A bed-levelling probe needs a swinging arm, 20,000 a year, that carries a touch switch and brings its signal to a small two-way surface-mount socket, 10.0 mm wide over its anchors, near the pivot. With the pivot as origin and the arm down, the switch's tip must lie at x = 14.8, y = -19.9 mm; the switch has three legs in a row at 2.8 mm pitch, each 0.7 x 0.4 mm, 6.0 mm above its tip. The driving shaft offers a seat 2.0 mm long and 4.8 mm in diameter, with flats 1.6 and 1.8 mm from the axis, corners rounded to 0.5 mm and a 5.2 mm head formed over it. With the arm down the shaft rests on a stop, and the flats lie level, the 1.6 mm one above the axis. The seat is moulded 0.1 mm smaller across, so that the arm slips on, and swells to fill the bore as the head is formed. The platform pushes up with 1.5 N, a blocked arm sees 0.18 N m, and nothing may sweep beyond a radius of 30 mm.

Switch and socket both want solder pads and two tracks between them, so the arm itself is a circuit board. That saves a separate arm and loose wires. The shaft's seat calls for 2.0 mm FR4, which is also stiff: even if the full 0.18 N m bent the 4.6 mm wide tip, the stress would be 180 N mm / (2 × 4.6² / 6 mm³) = 26 MPa, a small part of FR4's strength.

Three 1.0 mm holes at y = -13.9 take the switch's legs, which measure 0.8 mm across their corners. The middle one, at x = 14.8, puts the tip where it has to be.

The hub has a radius of 6.3 mm, which leaves 3.9 mm of board round the bore and a broad root for the socket. Two arcs, of 23 and 22 mm radius, run from there to a tip of 2.3 mm radius. The bore is routed with the outline. Its unequal flats mark which way the arm goes on, but don't surely enforce it: turned half round and pushed 0.15 mm aside, the arm passes both flats and catches the seat by only 0.04 mm at two corners, while a router holds about ±0.1 mm. The jig in which the head is formed must therefore hold the arm in a nest, pointing down, with the shaft turned onto its arm-down stop.

The part in CadQuery (millimetres):

```python
"""Arm board."""

import math
import cadquery as cq

KEY_D, KEY_FLATS, KEY_R = 4.8, (1.6, 1.8), 0.5  # the arm's seat; its unequal flats mark which way the arm goes on
ARM_T = 2.0
HUB_R, TIP_R, TIP_AT = 6.3, 2.3, (18.9, -13.7)
OUTER_R, INNER_R = 23, 22
SWITCH_AT, SWITCH_PITCH, SWITCH_HOLE = (14.8, -13.9), 2.8, 1.0
SWITCH_LEGS = [(SWITCH_AT[0] + k * SWITCH_PITCH, SWITCH_AT[1]) for k in (-1, 0, 1)]


def polar(radius, degrees):
    return radius * math.cos(math.radians(degrees)), radius * math.sin(math.radians(degrees))


def key(height):
    """The arm's bore, round with two flats."""
    flats = (
        cq.Workplane("XY")
        .center(0, (KEY_FLATS[0] - KEY_FLATS[1]) / 2)
        .rect(2 * KEY_D, sum(KEY_FLATS))
        .extrude(height)
    )
    return (
        cq.Workplane("XY")
        .circle(KEY_D / 2)
        .extrude(height)
        .intersect(flats)
        .edges("|Z")
        .edges(">Y or <Y")
        .fillet(KEY_R)
    )


def arm_centre(from_hub, from_tip):
    """The centre of an edge's arc, on the arm's inner side."""
    span = math.hypot(*TIP_AT)
    swing = math.acos((from_hub**2 + span**2 - from_tip**2) / (2 * from_hub * span))
    return cq.Vector(polar(from_hub, math.degrees(math.atan2(TIP_AT[1], TIP_AT[0]) + swing)))


tip = cq.Vector(TIP_AT)
outer, inner = arm_centre(OUTER_R - HUB_R, OUTER_R - TIP_R), arm_centre(INNER_R + HUB_R, INNER_R + TIP_R)
hub_out, hub_in = outer.normalized() * -HUB_R, inner.normalized() * HUB_R
tip_out, tip_in = tip + (tip - outer).normalized() * TIP_R, tip + (inner - tip).normalized() * TIP_R

result = (
    cq.Workplane("XY")
    .moveTo(hub_in.x, hub_in.y)
    .threePointArc(tip.normalized() * -HUB_R, hub_out)
    .radiusArc(tip_out, -OUTER_R)
    .threePointArc(tip + tip.normalized() * TIP_R, tip_in)
    .radiusArc(hub_in, INNER_R)
    .close()
    .extrude(ARM_T)
    .cut(key(ARM_T))
    .faces(">Z")
    .workplane(origin=(0, 0, 0))
    .pushPoints(SWITCH_LEGS)
    .hole(SWITCH_HOLE)
)
```
